This upright shaft carries a crank wheel high above a gear motor in a drawing machine. Heights are from the top of the motor's output.

1. The output is acetal, 5.4 mm with flats 3.6 mm apart, and has a 1.9 mm bore, 10 mm deep with a flat floor. It is the shaft's only support.
2. A small plastic pulley with a 1.9 mm bore stands on the output, from 0 to 5 mm.
3. The ABS crank wheel has a 1.97 mm bore. Its underside must stop at 48 mm; its top is at 54 mm, and nothing may stand above that.
4. All three turn with the shaft, at 90 rpm.
5. If the mechanism is held in mid-swing, the shaft sees 0.078 N·m of torque and 4.1 N sideways at 60 mm.
6. Indoor use; 20,000 a year.

Bending where the shaft leaves the output decides the steel. There 4.1 N x 60 mm = 246 N·mm acts on a 1.92 mm section, or 354 MPa, and the knurl's roots add to that. Soft wire would be about at its yield, so the shaft is quenched and tempered.

It can't be much thicker, because between the output's flats only 0.85 mm of acetal surrounds the bore. For the same reason the lowest 15 mm, which hold output and pulley, are reduced from 2 mm to 1.92 mm and stretch that hub by only about 1%.

The shaft is 63.5 mm long and stands on the floor of the bore. A flange 3.6 mm across and 0.8 mm thick stops the wheel at 48 mm, so nobody measures at assembly. It takes about 2.6 mm of wire to form, an easy blow in a heading machine. The upper end stops 0.5 mm below the wheel's top. Both fast ends are knurled to carry the torque, and the tips are chamfered to start straight.

The model, in FreeCAD:

```python
"""Crank shaft. From below: the end for gearbox and pulley, the shank, the flange that carries the crank wheel, and the wheel's seat.

z = 0 is the shaft's lower end, on the floor of the bore, 10 mm below the top of the motor's output.
Both fast ends are drawn as their blanks, without the straight knurl: pitch 0.3, crests 0.1 over the blank and roots 0.1 under.
"""

import FreeCAD as App
import Part
from FreeCAD import Vector

BLOCK_L = 40
ROD_D, ROD_CHAMFER, ROD_FILLET, ROD_SUNK = 2, 0.3, 0.2, 0.5
STEP_L = 0.5
FLANGE_T = 0.8
SHAFT_FLANGE_D = 3.6
SHAFT_END_D = 1.92  # the crank shaft in the small pulley and in the gearbox output, whose thin hub it stretches by only 1%
CRANK_SHAFT_L = 63.5
WHEEL_H = 4.5
WHEEL_BAR_OUT = 1.5  # the wheel's bore runs on this far below its rim, and so is three diameters long
PULLEY_H = 5
CASE_T = 18.8
OUTPUT_L = 36.8
OUTPUT_BORE_DEPTH = 10
PAD_T = 2
DECK_Z = BLOCK_L
WHEEL_BORE_L = WHEEL_H + WHEEL_BAR_OUT
MOTOR_Z = DECK_Z - PAD_T - CASE_T / 2
OUTPUT_TOP = MOTOR_Z + OUTPUT_L / 2
SHAFT_Z = OUTPUT_TOP - OUTPUT_BORE_DEPTH
WHEEL_TOP = SHAFT_Z + CRANK_SHAFT_L + ROD_SUNK


def rings(shape, places):
    """The circular edges of a turned shape at the given (radius, z) places."""
    return [e for e in shape.Edges if isinstance(e.Curve, Part.Circle)
            and any(abs(e.Curve.Radius - r) < 1e-4 and abs(e.Curve.Center.z - z) < 1e-4 for r, z in places)]


def headed(*steps):
    """A rod of (diameter, upper end) steps from z = 0. A slight step is a cone, a shoulder has a radius at its root, and both ends are chamfered."""
    side, roots = [(steps[0][0] / 2, 0)], []
    for (below, z), (above, _) in zip(steps, steps[1:]):
        slight = abs(above - below) < 2 * ROD_FILLET
        side += [(below / 2, z), (above / 2, z + slight * STEP_L)]
        roots += [] if slight else [(min(below, above) / 2, z)]
    side.append((steps[-1][0] / 2, steps[-1][1]))
    points = [Vector(r, 0, z) for r, z in [(0, 0), *side, (0, side[-1][1]), (0, 0)]]
    section = Part.Face(Part.makePolygon(points))
    pin = section.revolve(Vector(0, 0, 0), Vector(0, 0, 1), 360)
    pin = pin.makeFillet(ROD_FILLET, rings(pin, roots))
    return pin.makeChamfer(ROD_CHAMFER, rings(pin, (side[0], side[-1])))


seat = WHEEL_TOP - WHEEL_BORE_L - SHAFT_Z

result = headed((SHAFT_END_D, OUTPUT_BORE_DEPTH + PULLEY_H), (ROD_D, seat - FLANGE_T), (SHAFT_FLANGE_D, seat), (ROD_D, CRANK_SHAFT_L))
Part.show(result)
```
